- The fixed half of a drone's plug-in arm joint. 900 a year.
- Datum: outer face; depths run inward.
- The arm's nose, 34.95 mm in diameter, enters 40 mm. Its flange lands on the face.
- A 3 mm wide key on the nose's side reaches 18.7 mm radius, between 4 and 20 mm deep when home.
- O-ring 35 x 2 in the mouth.
- A hand collar, M45 x 1.5, engages 12 mm.
- Electrical insert, fitted from outside: flange 33 x 1.8 mm seated at 44 mm depth, body 25.9 x 12 mm behind it, with a 3 mm rib to 14.2 mm radius on the key's side.
- Inner end: aluminium tube 35 x 1.5 mm, ending at 48 mm depth. Besides the bond, two 3.2 mm blind rivets hold it at 63 mm depth, one on the key's side and one opposite; its 3.3 mm holes for them are already drilled.
- From 23 mm depth inward a plastic sleeve, 40.4 mm inside at its mouth, surrounds it.
- Load: 89 N upward, 497 mm outside the face. Outdoors, rain.

The joint carries 89 N x 497 mm = 44 N m, and the 40 mm nose should take it with little play. About 35 mm of the nose bears. At the middle of that length the moment is 46 N m, and it presses the bore with up to 6 x 46,000 / (35² x 35) = 6.4 MPa, which anodised 6061-T6 bears easily.

The socket is turned from tube, 78 mm long. The nose bore is 35 mm, with a 38.2 mm seat for the O-ring. A 4 mm web with a 26 mm opening seats the insert. The tail is bored 35.25 mm, 30 mm deep, for bonding to the tube. Its 1.4 mm wall sees 89 x 545 / 1,398 mm³ = 35 MPa, even with no help from the tube.

The neck is 40 mm across to pass the sleeve. Both keyways are broached, and a groove at the end of the long one lets the tool run out. Keyways and rivet holes lie at the sides, where upward bending stresses them least.

The model, in CadQuery:

```python
"""Arm socket. Its inner end lies on z = 0 and its outer face on z = 78; the key's side is +x."""

import cadquery as cq

GLUE = 0.25  # play of a bonded seat, on the diameter
LEAD = 0.5  # lead-in chamfer
RIVET_HOLE = 3.3
TUBE_D = 35
SOCKET_FROM, SOCKET_FACE = 225, 303
SOCKET_L = SOCKET_FACE - SOCKET_FROM
SOCKET_TAIL_D, SOCKET_NECK_D, SOCKET_NECK, SOCKET_BOND, SOCKET_WEB = 38, 40, 46, 30, 4
SOCKET_RIVET_AT = SOCKET_BOND / 2
THREAD_D = 45
THREAD_L = 20
NOSE_D = 35
SEAL_SEAT_D = 38.2
SEAL_SEAT_L = 2.7
KEY_W = 3
KEYWAY_DEEP = 1.4
KEY_PLAY = 0.05
RUN_OUT_AT, RUN_OUT_D, RUN_OUT_W = 57, 38.2, 2  # where the keyway ends
INSERT_D = 26


def half_section(outside, inside):
    """The sketch that a turned piece is revolved from; both profiles are (radius, z), with z rising."""
    return cq.Workplane("XZ").polyline([*outside, *reversed(inside)]).close()


SOCKET_OUT = [(SOCKET_TAIL_D / 2, 0), (SOCKET_TAIL_D / 2, SOCKET_NECK - 1), (SOCKET_NECK_D / 2, SOCKET_NECK), (SOCKET_NECK_D / 2, SOCKET_L - THREAD_L - 2.5),
              (THREAD_D / 2, SOCKET_L - THREAD_L), (THREAD_D / 2, SOCKET_L - 1), (THREAD_D / 2 - 1, SOCKET_L)]
SOCKET_IN = [((TUBE_D + GLUE) / 2 + LEAD, 0), ((TUBE_D + GLUE) / 2, LEAD), ((TUBE_D + GLUE) / 2, SOCKET_BOND), (INSERT_D / 2, SOCKET_BOND),
             (INSERT_D / 2, SOCKET_BOND + SOCKET_WEB - LEAD), (INSERT_D / 2 + LEAD, SOCKET_BOND + SOCKET_WEB), (NOSE_D / 2, SOCKET_BOND + SOCKET_WEB),
             (NOSE_D / 2, SOCKET_L - SEAL_SEAT_L - 0.3), (NOSE_D / 2 + 0.3, SOCKET_L - SEAL_SEAT_L), (SEAL_SEAT_D / 2, SOCKET_L - SEAL_SEAT_L),
             (SEAL_SEAT_D / 2, SOCKET_L - 0.7), (SEAL_SEAT_D / 2 + 0.4, SOCKET_L)]
KEYWAYS = [(NOSE_D / 2 + KEYWAY_DEEP, RUN_OUT_AT + RUN_OUT_W / 2, SOCKET_L), (INSERT_D / 2 + KEYWAY_DEEP, SOCKET_BOND, SOCKET_BOND + SOCKET_WEB)]  # for the key and the receptacle's rib: radius, from, to

socket = half_section(SOCKET_OUT, SOCKET_IN).revolve(360, (0, 0, 0), (0, 1, 0))
socket = socket.cut(cq.Workplane("XY", origin=(0, 0, RUN_OUT_AT)).circle(RUN_OUT_D / 2).extrude(RUN_OUT_W))
for radius, start, stop in KEYWAYS:
    socket = socket.cut(
        cq.Workplane("XY", origin=(0, 0, start)).box(radius, KEY_W + KEY_PLAY, stop - start, centered=(False, True, False))
    )
socket = socket.cut(
    cq.Workplane("YZ", origin=(0, 0, SOCKET_RIVET_AT)).circle(RIVET_HOLE / 2).extrude(SOCKET_TAIL_D, both=True)
)

result = socket
```
